The nose of a small quadcopter glows so that the pilot knows which end he sees. This panel closes the tail between lower shell and cover; no lamp stands behind it, and it matches the lit panel at the nose. Measured from the ground and from the body's middle toward the tail, the outline is a V with flanks at 26.5° and a 24 mm tip radius ending at y 56.5, and 9 mm corners lead to the flanks of the 57 mm wide body; grooves in the shell, 1.5 to 2.55 mm inside that outline, have their bottom at z 3.2 and the shell's rim, up to z 4.8, as their front, and the cover's ribs lie above at z 23.3. Two arm roots, 3.65 mm in radius and up to z 14.9, turn at x ±21.7, y 42.2 and must swing freely; they widen by 13° a side toward the arms, which point 7° tailward when open; the yearly need is 200,000.

It has to look like the lit panel at the nose, and a tail hits walls, so this is milky polycarbonate, moulded.

The pane is 1 mm thick and follows the V. It stands from z 3.2 to 23.2, leaving 0.1 mm under the cover's ribs. The grooves leave 0.1 mm behind it, but in front a plain pane would cut 0.05 mm into the shell's rim, and a 1.05 mm groove would give it only 0.05 mm of play in all. So its front face is set back by 0.1 mm from the foot up to z 5, which makes the foot 0.9 mm thick and leaves 0.05 mm in front; the pane is trapped without screws or glue.

Four ribs on each side, 1.8 mm high at 3.3 mm pitch, stand 1.15 mm proud and match those at the nose. Their outer edges are rounded. The middle of the V stays plain.

Near the arms the pane is cut away below z 16.4, which clears the roots by 1.5 mm in height. The top rib spans z 16.8 to 18.6, so it survives the cut and wraps on over the arm roots.

CAD program (CadQuery, mm):

```python
"""Tail diffuser. z = 0 is the ground; the tail is drawn toward -y, so the part is turned by 180 degrees about z to stand in the body."""

from math import cos, radians, sin, tan
import cadquery as cq

BODY_L, BODY_W, BODY_H = 113, 57, 30
V_ANGLE, NOSE_R, CORNER_R = 26.5, 24, 9
V_APEX = BODY_L / 2 + NOSE_R * (1 / cos(radians(V_ANGLE)) - 1)
DIFFUSER_INSET, DIFFUSER_T, DIFFUSER_Z, DIFFUSER_TOP = 1.45, 1, 3.2, 23.2
FOOT_SETBACK, FOOT_TOP = 0.1, 5  # the foot stands behind the shell's rim, which reaches z 4.8
WRAP_Y, WRAP_Z, RIB_END_X = 43.6, 16.4, 23.5
RIB_Z, RIB_PITCH, RIB_H, RIB_INSET, RIB_START_X, RIB_COUNT = 7.8, 3.3, 1.8, 0.3, 7.3, 4
HINGE_X = 21.7
HINGE_Y = 42.2
SWEEP = 7
KNUCKLE_R = 3.65
KNUCKLE_FLARE = 13


def polar(r, angle):
    return r * cos(radians(angle)), r * sin(radians(angle))


def plan(inset):
    """The body's outline, so much inside the cover's."""
    half, apex = BODY_W / 2 - inset, V_APEX - inset / cos(radians(V_ANGLE))
    corner = apex - half * tan(radians(V_ANGLE))
    return (
        cq.Sketch()
        .polygon([(0, -apex), (half, -corner), (half, corner), (0, apex), (-half, corner), (-half, -corner), (0, -apex)])
        .vertices("<X or >X")
        .fillet(CORNER_R - inset)
        .reset()
        .vertices("<Y or >Y")
        .fillet(NOSE_R - inset)
        .reset()
    )


def slab(inset, z0, z1):
    """The body's outline, filled."""
    return cq.Workplane("XY", origin=(0, 0, z0)).placeSketch(plan(inset)).extrude(z1 - z0)


def band(outer, inner, z0, z1):
    """A wall that follows the body's outline."""
    return slab(outer, z0, z1).cut(slab(inner, z0, z1))


def pair(right):
    return right.mirror("YZ", union=True)


def arm_gaps():
    """Where the diffuser's lower part gives way to the arms' knuckles."""
    dx, dy = polar(KNUCKLE_R + 0.2, -90 - KNUCKLE_FLARE - SWEEP)
    start_x, start_y = HINGE_X + dx, -HINGE_Y + dy
    flank = lambda x: start_y - (x - start_x) * tan(radians(KNUCKLE_FLARE + SWEEP))
    gap = (
        cq.Workplane("XY", origin=(0, 0, -BODY_H))
        .polyline([(19, flank(19)), (RIB_END_X, flank(RIB_END_X)), (RIB_END_X, flank(RIB_END_X) - 1), (BODY_W, flank(RIB_END_X) - 1), (BODY_W, -20), (19, -20)])
        .close()
        .extrude(BODY_H + WRAP_Z)
    )
    return pair(gap)


def diffuser():
    """Ribbed panel round the tail; the top rib wraps over the arms."""
    rib_span = (
        cq.Workplane("XY", origin=(0, 0, -RIB_H))
        .polyline([(RIB_START_X - 0.4, -52), (RIB_START_X + 1.2, -58), (30, -58), (30, -WRAP_Y), (RIB_START_X - 0.4, -WRAP_Y)])
        .close()
        .extrude(2 * RIB_H)
    )
    rib = (
        slab(RIB_INSET, -RIB_H / 2, RIB_H / 2)
        .faces("|Z")
        .edges()
        .fillet(0.7)
        .cut(slab(DIFFUSER_INSET + DIFFUSER_T / 2, -RIB_H, RIB_H))
        .intersect(rib_span)
    )
    ribs = pair(rib)

    tail = cq.Workplane("XZ", origin=(0, -WRAP_Y, 0)).rect(2 * BODY_W, 2 * BODY_H).extrude(BODY_L)
    pane = (
        band(DIFFUSER_INSET, DIFFUSER_INSET + DIFFUSER_T, DIFFUSER_Z, DIFFUSER_TOP)
        .intersect(tail)
        .cut(band(0, DIFFUSER_INSET + FOOT_SETBACK, 0, FOOT_TOP))  # room for the shell's rim
    )
    for k in range(RIB_COUNT):
        pane = pane.union(ribs.translate((0, 0, RIB_Z + k * RIB_PITCH)))
    return pane.cut(arm_gaps())


result = diffuser()
```
